- Carries the magnet and pinion of a small brushless motor at 30,300 rpm, with constant reversals.
- Datum: underside of the motor, z along the shaft; mm.
- Two ball bearings, bore 1.5: z 0.2 to 2.2 and z 9.5 to 11.5. Inner rings slide on by hand; 0.1 of end play.
- Ring magnet: bore 1.94, z 3.2 to 9.2, bonded; it needs a stop at its lower end.
- Pinion: z 12.05 to 14.45, bore 1.2 with a flat 0.48 from the axis, pressed on last.
- Pinion load 7.8 N at z 13.8, torque 11 mN·m.
- Yearly need: 1,500.

At this speed the magnet must run true to the bearings, so every diameter is turned on one axis, then hardened and ground. Stainless 420 hardens enough for such thin sections.

The steps follow the order of fitting. A 2.3 mm collar from z 2.2 to 3.2 stops the lower bearing on one side and the magnet on the other. The magnet slides over a 1.9 mm length, which leaves 0.04 mm for adhesive. That length ends at z 9.4, 0.1 mm short of the upper bearing, which gives the end play. The journals are 1.495 mm, so the rings go on by hand.

The nose is 1.21 mm, a press fit that takes the torque: at a friction of 0.1, 11 mN·m needs a grip of about 26 MPa, and 0.01 mm of interference gives over 100 MPa in a brass pinion. The flat, 0.45 mm from the axis, stands 0.03 mm clear of the pinion's and catches it only if it slips. The nose is the weakest section: 7.8 N at 1.75 mm on 0.14 mm³ is about 100 MPa, well within hardened steel.

CAD program (FreeCAD, mm):

```python
"""Rotor shaft."""

import FreeCAD as App
import Part
from FreeCAD import Vector

PRESS = 0.01
FLOAT = 0.1
SEAT_PLAY = 0.005
EDGE = 0.15
FACE_1 = 1
GEAR_GAP = 0.35
FLANGE_T = 0.4
NEST_H = 0.2
DECK = 14.1  # top of the deck under the gears, from the underside of the case; the motor's underside is at MOTOR_Z
PINION_1_Z = DECK + FLANGE_T
WHEEL_1_Z = PINION_1_Z - NEST_H
WHEEL_2_Z = WHEEL_1_Z + FACE_1 + GEAR_GAP
SMALL_BORE, SMALL_WIDTH = 1.5, 2
SMALL_FLANGE_T = 0.6
ROTOR_JOURNAL = SMALL_BORE - SEAT_PLAY
MOTOR_Z = 1
MOTOR_L = 11.7
FRONT_T = 1.6
MAGNET_Z = 3.2
CAP_H = 1.6
ROTOR_D, ROTOR_SHOULDER_D, MOTOR_PINION_L = 1.9, 2.3, 2.4  # the magnet stands on the shoulder
NOSE_D, NOSE_FLAT = 1.2, 0.45  # D-cut end of the rotor shaft, its flat this far from the axis
MOTOR_PINION_Z = WHEEL_2_Z - 2 * FLOAT - MOTOR_PINION_L

FRONT_Z = MOTOR_L - FRONT_T
ROTOR_SEAT, FRONT_SEAT = CAP_H + SMALL_FLANGE_T, FRONT_Z - SMALL_FLANGE_T
ROTOR_FOOT, ROTOR_COLLAR, ROTOR_NECK = ROTOR_SEAT - SMALL_WIDTH, FRONT_SEAT - FLOAT, MOTOR_PINION_Z - MOTOR_Z

end = ROTOR_NECK + MOTOR_PINION_L
journal_r = ROTOR_JOURNAL / 2
nose_r = (NOSE_D + PRESS) / 2
profile = [
    (0, ROTOR_FOOT),
    (journal_r - EDGE, ROTOR_FOOT),
    (journal_r, ROTOR_FOOT + EDGE),
    (journal_r, ROTOR_SEAT),
    (ROTOR_SHOULDER_D / 2, ROTOR_SEAT),
    (ROTOR_SHOULDER_D / 2, MAGNET_Z),
    (ROTOR_D / 2, MAGNET_Z),
    (ROTOR_D / 2, ROTOR_COLLAR),
    (journal_r, ROTOR_COLLAR),
    (journal_r, ROTOR_NECK),
    (nose_r, ROTOR_NECK),
    (nose_r, end - EDGE),
    (nose_r - EDGE, end),
    (0, end),
    (0, ROTOR_FOOT),
]
face = Part.Face(Part.makePolygon([Vector(r, 0, z) for r, z in profile]))
shaft = face.revolve(Vector(0, 0, 0), Vector(0, 0, 1), 360)
flat = Part.makeBox(NOSE_D, 2 * NOSE_D, MOTOR_PINION_L, Vector(NOSE_FLAT, -NOSE_D, ROTOR_NECK))
shaft = shaft.cut(flat).removeSplitter()

result = shaft
Part.show(result)
```
